Intermediate shaft of a two-stage reducer, running in grease at 400 rpm. Positions in mm from the inboard face of the first bearing, outboard positive.

- Ring gear: internal, 76 teeth, module 2, profile shift 0.3, its axis 64 mm from yours. Its teeth lie from -32.5 to -5.
- NUP 204 bearing (bore 20): 0 to 14. It locates the shaft endwise.
- Driven wheel: 18 mm bore, 14 to 38, with a keyway for a 6 x 6 x 20 parallel key.
- Shim: 38 to 39.
- NJ 202 bearing (bore 15): 39 to 50.

A rotating hub face lies at -33.5, and a fixed sleeve leaves 19.5 mm of radius round your axis.

Torque is 33 N m continuously and 76 N m at peak, in both directions. 300 a year.

With 76 teeth at module 2 and 64 mm between axes, the pinion has 12 teeth. That is too small to bore and key, so shaft and pinion are one piece of 16MnCr5: turned, keywayed, hobbed, case-hardened and ground. The teeth get hard while the core stays tough.

At peak the teeth pass 76 N m / 12 mm = 6.3 kN, which makes 6.7 kN on their 20 degree flanks. It acts about 25 mm outside the first bearing's middle, so the 20 mm seat sees 6,700 x 25.5 / 785 mm³ = 218 MPa. The keyway's end in the 18 mm seat is worse: about three quarters of that moment on 450 mm³ gives 285 MPa.

These stresses are nominal, and they reverse with every turn. Reckoned on the full 573 mm³, the keyway's end sees 224 MPa, and its notch multiplies that by two to three: 450 to 670 MPa at peak, 195 to 290 MPa at 33 N m. The core stands about 450 MPa of reversed bending. So the shaft lasts at the continuous torque, but time at peak torque uses up its life; how much of it the shaft stands must be settled by a fatigue test before the series.

The step from 20 to 18 mm, 2 mm from the keyway, sees 244 MPa nominal at peak. A sharp inner corner would multiply that by more than three, to over 730 MPa. So the corner has a radius of 0.4 mm, which multiplies it by about 2.3: 560 MPa at peak and 245 MPa at 33 N m. That is in the range of the keyway's end, so here too time at peak torque uses up life, and the fatigue test must cover both. The 0.5 mm chamfer in the wheel's bore clears the radius.

The pinion runs from -32 to 0, 1.5 mm clear of the hub. Its tips are 29.2 mm across, with a shift of 0.3 to match the ring. The tooth roots are 20.2 mm across, just above the bearing seat, so the hob runs out clear of it and the tooth ends form the bearing's shoulder.

From there the shaft steps down: 20, 18 and 15 mm, so every part slides on from the outboard end.

The model, in FreeCAD:

```python
"""Lay shaft, along z with outboard up. The first bearing's inboard face, the brief's zero, lies at z = 26."""

import math
import FreeCAD as App
import Part
from FreeCAD import Vector

NJ202, NUP204 = (15, 35, 11, 21.4), (20, 47, 14, 29.7)
KEY_W = 6
KEY_L = 20
KEY_IN_SHAFT = 3.5
BEARING_FIT = 0.01
EDGE = 0.5  # chamfer of turned edges
SLOW_MODULE = 2
LAY_TEETH = 12
SLOW_SHIFT = 0.3
BACKLASH = 0.06  # of a module, on each gear
GEAR_PLATE_W0 = 22
GEAR_PLATE_T = 18
CASE_W0 = GEAR_PLATE_W0 + GEAR_PLATE_T
LAY_SEAT_D = 18
LAY_FILLET = 0.4  # in the step from 20 to 18 mm; the chamfer in the wheel's bore clears it
LAY_W0 = -6
LAY_GEAR_L = 24
LAY_SHIM = (15.1, 21, 1)  # picked at assembly for 0.1 of end play


def polar(r, degrees):
    return Vector(r * math.cos(math.radians(degrees)), r * math.sin(math.radians(degrees)), 0)


def chamfered(profile):
    """The (radius, z) corners of a turned section; a third number chamfers that corner."""
    points = []
    for k, corner in enumerate(profile):
        for other in (profile[k - 1], profile[(k + 1) % len(profile)]) if len(corner) > 2 else ():
            share = corner[2] / math.dist(corner[:2], other[:2])
            points.append(tuple(a + (b - a) * share for a, b in zip(corner[:2], other)))
        if len(corner) == 2:
            points.append(corner)
    return points


def stepped(start, steps):
    """The section of a stepped shaft, with each outer corner chamfered."""
    profile, sizes = [(0, start)], [0, *[d for d, _ in steps], 0]
    for k, (d, end) in enumerate(steps):
        for z, beside in ((start, sizes[k]), (end, sizes[k + 2])):
            profile.append((d / 2, z, min(EDGE, (d - beside) / 4)) if d > beside else (d / 2, z))
        start = end
    return profile + [(0, start)]


def half_section(profile):
    points = [Vector(r, 0, z) for r, z in chamfered(profile)]
    return Part.Face(Part.makePolygon(points + [points[0]]))


def tip_radius(module, teeth, shift):
    return module * (teeth / 2 + 1 + shift)


def flank_angle(module, teeth, shift, thinned, r):
    """Half the angle that a 20 degree involute tooth spans at radius r."""
    pressure = math.radians(20)
    here = math.acos(min(1, module * teeth / 2 * math.cos(pressure) / r))
    thickness = math.pi / 2 + 2 * shift * math.tan(pressure) - thinned
    return math.degrees(thickness / teeth + math.tan(pressure) - pressure - math.tan(here) + here)


def spline(points):
    curve = Part.BSplineCurve()
    curve.interpolate(points)
    return curve.toShape()


def spur_gear(module, teeth, shift):
    tip = tip_radius(module, teeth, shift)
    root = tip - 2.25 * module
    start = max(root + 0.3 * module, module * teeth / 2 * math.cos(math.radians(20)))
    radii = [start + (tip - start) * k / 4 for k in range(5)]
    flank = [(r, flank_angle(module, teeth, shift, BACKLASH, r)) for r in radii]
    foot = flank[0][1] + math.degrees(0.2 * module / root)
    step, edges = 360 / teeth, []
    for k in range(teeth):
        at = k * step
        rising = [polar(r, at - a) for r, a in flank]
        falling = [polar(r, at + a) for r, a in reversed(flank)]
        edges.append(Part.LineSegment(polar(root, at - foot), rising[0]).toShape())
        edges.append(spline(rising))
        edges.append(Part.Arc(rising[-1], polar(tip, at), falling[0]).toShape())
        edges.append(spline(falling))
        edges.append(Part.LineSegment(falling[-1], polar(root, at + foot)).toShape())
        edges.append(Part.Arc(polar(root, at + foot), polar(root, at + step / 2), polar(root, at + step - foot)).toShape())
    return Part.Face(Part.Wire(edges))


LAY_GEAR_W1 = CASE_W0 + LAY_GEAR_L
LAY_BEARING_W0 = LAY_GEAR_W1 + LAY_SHIM[2]
LAY_TIP_R = tip_radius(SLOW_MODULE, LAY_TEETH, SLOW_SHIFT)
LAY_PINION_W1, LAY_W1 = CASE_W0 - NUP204[2], LAY_BEARING_W0 + NJ202[2]
LAY_KEY_W = CASE_W0 + LAY_GEAR_L / 2
LAY_STEPS = [(2 * LAY_TIP_R, LAY_PINION_W1), (NUP204[0] + BEARING_FIT, CASE_W0 - 0.2), (LAY_SEAT_D - 0.02, LAY_GEAR_W1 - 0.2), (NJ202[0] + BEARING_FIT, LAY_W1)]
LAY_PROFILE = stepped(LAY_W0, LAY_STEPS)


def keyway(d, w):
    """The pocket for a key, on the +x side of a shaft."""
    x, r, h = d / 2 - KEY_IN_SHAFT, KEY_W / 2, (KEY_L - KEY_W) / 2
    a, b = Vector(x, -r, w - h), Vector(x, r, w - h)
    c, e = Vector(x, r, w + h), Vector(x, -r, w + h)
    slot = Part.Wire([
        Part.Arc(a, Vector(x, 0, w - KEY_L / 2), b).toShape(),
        Part.LineSegment(b, c).toShape(),
        Part.Arc(c, Vector(x, 0, w + KEY_L / 2), e).toShape(),
        Part.LineSegment(e, a).toShape(),
    ])
    return Part.Face(slot).extrude(Vector(KEY_W, 0, 0))


def tooth_gaps(module, teeth, shift, start, end):
    """The space around the teeth, running 1 mm past both ends of the pinion."""
    base, length = Vector(0, 0, start - 1), end - start + 2
    gear = spur_gear(module, teeth, shift).translated(base).extrude(Vector(0, 0, length))
    return Part.makeCylinder(tip_radius(module, teeth, shift) + 1, length, base).cut(gear)


shaft = half_section(LAY_PROFILE).revolve(Vector(0, 0, 0), Vector(0, 0, 1), 360)
# the seam goes in a tooth gap, away from the keyway
shaft.rotate(Vector(0, 0, 0), Vector(0, 0, 1), 180 + 180 / LAY_TEETH)
step_edges = [e for e in shaft.Edges if isinstance(e.Curve, Part.Circle) and abs(e.Curve.Center.z - (CASE_W0 - 0.2)) < 0.1]
shaft = shaft.makeFillet(LAY_FILLET, [min(step_edges, key=lambda e: e.Curve.Radius)])
shaft = shaft.cut(tooth_gaps(SLOW_MODULE, LAY_TEETH, SLOW_SHIFT, LAY_W0, LAY_PINION_W1))
shaft = shaft.cut(keyway(LAY_SEAT_D, LAY_KEY_W))

result = shaft
Part.show(result)
```
